This is the loose cover of a disposable 90 mm culture dish, 20 million a year. It keeps dust out while air and vapour escape through at least 70 mm² of opening, either way up.

Take the top of the base's rim as zero height, and the dish's axis as centre. The rim is 88.5 mm outside and 86.7 mm inside, with 0.2 mm rounded edges; the wall below it drops 13.3 mm to the bench. Cover the rim well, but leave wall bare for fingertips. Racks want the cover 1 to 3 mm wider inside than the base and 6 to 10.5 mm high. It must go on at any angle and stay roughly centred.

Another dish stands on top, on a foot ring 83.2 mm outside, 0.6 mm wide and 1 mm high, with three gaps. It mustn't slide off, and those gaps must stay open. The stack above weighs 7 N.

People and cameras look through the middle 70 mm, and robots lift there by a 40 mm suction cup. Stay under 8 g. Expect 2 to 50 °C, ethanol wipes and gamma sterilising.

Three ribs under the ceiling rest on the rim, because three points cannot rock. They are 0.3 mm high, which leaves π × 86.7 × 0.3, less the ribs, or 81 mm² of slit. Under 7 N each presses on the rim's flat, about 0.29 mm², at 8 MPa. Each rib runs on down the skirt as a sloping lug that cuts the play toward it to 0.75 mm.

The lid is injection moulded in clear medical polystyrene, with a 0.75 mm window and a 7 mm skirt. The skirt covers 5.95 mm of the base and leaves 7.35 mm above the bench for fingertips. It is 91 mm inside and thickens to 1 mm at the edge, where the mould's stripper pushes.

On top, a ring 84 mm inside takes the foot above with about 0.4 mm a side. At 0.5 mm high it stops half way up the foot, so the gaps stay open. Its flanks lean 15°, steep enough to resist the foot sliding out.

The gate's pad lies outside the ring and 0.15 mm below its top, clear of the window and suction cup.

CAD program (CadQuery, mm):

```python
"""Lid. The skirt's edge lies at z = 0."""

from math import cos, hypot, radians, sin, tan
import cadquery as cq

WALL = 0.75  # floor, base wall and lid window
INSIDE_R = 0.3
EDGE_R = 0.2  # handled edges, and the roots of rings and ribs
CREST_R = 0.1  # tips of foot and stacking ring, small so that their flanks meet
BASE_D = 88.5  # over the rim
LID_D = 93
LID_H = 7  # skirt's edge to window
LID_DRAFT = 2.5
BORE_DRAFT = 1  # the skirt thickens toward its edge, where the stripper ring pushes
SKIRT = 1  # at that edge
SHOULDER_R = 0.6
LEAD_IN_R = 0.5
RING_D = 84  # inside, at the root
RING_W = 0.6
RING_H = 0.5
RING_DRAFT = 15
RIBS = 3
RIB_ANGLE = 90
RIB_W = 0.6  # at the ceiling
RIB_L = 3.5
RIB_DRAFT = 2
VENT = 0.3  # slit over the rim
LUG_H = 3  # down to where its slope ends, inside the skirt
LUG_PLAY = 0.7  # rim to the lug's root; 0.5 of it is flat seat
PAD_D = 1.6
PAD_DRAFT = 15
VESTIGE = 0.15  # room for the gate's scar: a pad is so much lower than the ring or foot beside it
LID_GATE = (44.4, 145)  # radius and angle
CEILING = LID_H - WALL


def lean(height, angle):
    """How far a drafted face moves sideways over that height."""
    return height * tan(radians(angle))


def polar(radius, angle, z):
    """The point at that radius, angle and height."""
    return (radius * cos(radians(angle)), radius * sin(radians(angle)), z)


def ridge(r, z, width, height, draft):
    """The corners of a drafted ring's section, from its inner root outward."""
    inset = lean(abs(height), draft)
    return [(r, z), (r + inset, z + height), (r + width - inset, z + height), (r + width, z)]


def corners(body, *points):
    """The round body's circular edges through those points of its section."""
    return body.edges("%CIRCLE").filter(
        lambda e: any(abs(e.radius() - r) < 1e-3 and abs(e.Center().z - z) < 1e-3 for r, z in points)
    )


def bore(z):
    return LID_D / 2 - SKIRT - lean(z, BORE_DRAFT)


shoulder, cove = (LID_D / 2 - lean(LID_H, LID_DRAFT), LID_H), (bore(CEILING), CEILING)
mouth, edge = (bore(0), 0), (LID_D / 2, 0)
ring = ridge(RING_D / 2, LID_H, RING_W, RING_H, RING_DRAFT)
start, seat, toe = bore(CEILING) - RIB_L, CEILING - VENT, CEILING - LUG_H
crook = (BASE_D / 2 + LUG_PLAY, seat)


def is_root(e):
    """Whether the edge is one where a vent rib meets ceiling or skirt."""
    return (
        e.Length() < RIB_L
        and abs(e.Center().y) > RIB_W  # not the seam of a round face
        and all(
            p.z > CEILING - 1e-3 or hypot(p.x, p.y) > crook[0] + EDGE_R
            for p in (e.startPoint(), e.endPoint())
        )
    )


# A vent rib with its lug, drafted on both flanks; its back is sunk into ceiling and skirt
low = RIB_W / 2 - lean(CEILING, RIB_DRAFT)
high = RIB_W / 2 + lean(WALL, RIB_DRAFT)
flanks = (
    cq.Workplane("YZ")
    .polyline([(-low, 0), (low, 0), (high, LID_H), (-high, LID_H)])
    .close()
    .extrude(LID_D / 2)
)
rib = (
    cq.Workplane("XZ")
    .polyline([
        (start - VENT, CEILING + VENT), (start + VENT, seat), crook, (bore(toe) + EDGE_R, toe),
        (bore(CEILING) + EDGE_R, CEILING + VENT),
    ])
    .close()
    .extrude(RIB_W, both=True)
    .edges(cq.selectors.NearestToPointSelector((crook[0], 0, crook[1])))
    .fillet(EDGE_R)
    .intersect(flanks)
)

# Window, stacking ring and skirt
lid = (
    cq.Workplane("XZ")
    .polyline([(0, CEILING), cove, mouth, edge, shoulder, *reversed(ring), (0, LID_H)])
    .close()
    .revolve(360, (0, 0, 0), (0, 1, 0))
)
lid = corners(lid, shoulder).fillet(SHOULDER_R)
lid = corners(lid, cove).fillet(INSIDE_R)
lid = corners(lid, mouth).fillet(LEAD_IN_R)
lid = corners(lid, edge, ring[0], ring[3]).fillet(EDGE_R)
lid = corners(lid, ring[1], ring[2]).fillet(CREST_R)

# Vent ribs, rounded at their roots
for i in range(RIBS):
    lid = lid.union(rib.rotate((0, 0, 0), (0, 0, 1), RIB_ANGLE + i * 360 / RIBS))
lid = lid.edges().filter(is_root).fillet(EDGE_R)

# Gate pad
gate = polar(*LID_GATE, LID_H)
pad = cq.Workplane("XY", origin=gate).circle(PAD_D / 2).extrude(RING_H - VESTIGE, taper=PAD_DRAFT)
lid = lid.union(pad).edges(cq.selectors.NearestToPointSelector(gate)).fillet(EDGE_R)

result = lid
```
